A CO2 filter is changed from outside the machine by unscrewing a cap from a steel neck with a spanner; one cap per machine makes 40 a year. Measured from the neck's flat end, which is Ø16.6 with a Ø10 bore, an M18 × 1 thread runs from 2.5 to 12 mm back, and the filter's Ø9 end stands 12.5 mm out and may not creep out by more than another 2 mm. An O-ring 12 × 1.5 seals on that flat end against liquid CO2 and alcohol at up to 128 bar, and the cap must not fly off if someone opens it with pressure still inside.

Someone may one day loosen this cap under pressure, so it seals on the neck's end face. The ring has only 0.35 mm of squeeze, which a third of a turn takes away. It should then leak while nearly all of the 9.5 mm engagement still holds. Through the thread's clearance alone, though, the CO2 would leave slowly and could plug it with dry ice, so the cap could still fly off at its last turn. Two Ø1.5 weep holes therefore open the Ø17 run-out behind the thread, 11 mm from the open end, in neighbouring flats so that the jaws of a spanner can't cover both. After 1.75 turns the neck's end has cleared them entirely, and 7.75 mm of thread still hold.

Inside, a step 12 mm deep meets the neck metal to metal. The O-ring lies beyond it in a recess of Ø15 × 1.15, so its squeeze is 0.35/1.5 = 23% however hard the cap is tightened. The pressure pushes with 12.8 × π/4 × 15² = 2.3 kN, about 5 MPa of shear in the thread.

A Ø12 room goes on to 26 mm depth. That leaves the filter 1.5 mm of play.

I turn the cap from 24 mm hexagon bar, so the flats for the spanner are there already. 316L withstands CO2 and alcohol, and stop, seal seat and thread are cut in one chucking to keep them square. The neck is 316L too, and the two would gall if the thread ran dry, so I have anti-seize paste put on the neck's thread at assembly and at every filter change, of a kind without mineral oil, which would swell the EPDM O-ring. The cap pushes any surplus back along the neck, away from the weep holes. The thread lies outside the O-ring, which keeps the paste from the CO2.

The model, in CadQuery:

```python
"""Filter cap. z = 0 is its open end, and z points out of the machine; the neck's flat end stands at z = 12."""

import cadquery as cq
import math

M18_FINE = (18, 1)
GROOVE = {3.5: (4.7, 2.7), 2.5: (3.4, 1.9), 1.5: (2.1, 1.15), 1: (1.4, 0.8)}  # ISO 3601-2 grooves by cord: width and depth
CAP_SEAL = (12, 1.5)
CAP_ROOM = (12, 26)
NECK_L = 48
CAP_AT = 36
CAP_L = 32
CAP_AF = 24
CAP_FOOT = 22
CAP_BEVEL = (28, 4)
CAP_HEX = 23
CAP_CROWN = (19, 2)
CAP_STOP = NECK_L - CAP_AT  # the neck's nose meets metal here, which sets the O-ring's squeeze
CAP_THREAD, CAP_SEAT = CAP_STOP - 2, CAP_STOP + GROOVE[CAP_SEAL[1]][1]
CAP_WEEP = (1.5, (CAP_THREAD + CAP_STOP) / 2)  # diameter, and height in the middle of the thread's run-out


def bore(body, d, depth):
    return body.cut(cq.Workplane("XY").circle(d / 2).extrude(depth))


def core(thread):
    """The tapping drill: stocked in tenths up to 14, and in quarters above."""
    d = thread[0] - thread[1]
    return round(d, 1) if d < 14 else round(4 * d) / 4


def from_hexagon(flats, points):
    """The profile, turned on a hexagon bar."""
    z0, z1 = points[0][1] - 1, points[-1][1] + 1
    bar = cq.Workplane("XY", origin=(0, 0, z0)).polygon(6, flats / math.cos(math.pi / 6)).extrude(z1 - z0)
    return cq.Workplane("XZ").polyline(points).close().revolve(360, (0, 0, 0), (0, 1, 0)).intersect(bar)


(across, bevel), (crown, edge) = CAP_BEVEL, CAP_CROWN
cap = from_hexagon(CAP_AF, [(0, 0), (CAP_FOOT / 2, 0), (across / 2, bevel), (across / 2, CAP_HEX), (crown / 2, CAP_HEX + bevel),
                            (crown / 2, CAP_L - edge), (crown / 2 - edge, CAP_L), (0, CAP_L)])
cap = bore(cap, M18_FINE[0], CAP_THREAD)  # runs on anti-seize paste without mineral oil
cap = bore(cap, core(M18_FINE), CAP_STOP)
cap = bore(cap, CAP_SEAL[0] + 2 * CAP_SEAL[1], CAP_SEAT)
cap = bore(cap, CAP_ROOM[0], CAP_ROOM[1])
for angle in (30, 90):  # weep holes in neighbouring flats: a spanner's jaws can't cover both
    weep = cq.Workplane("YZ", origin=(0, 0, CAP_WEEP[1])).circle(CAP_WEEP[0] / 2).extrude(CAP_AF)
    cap = cap.cut(weep.rotate((0, 0, 0), (0, 0, 1), angle))

result = cap
```
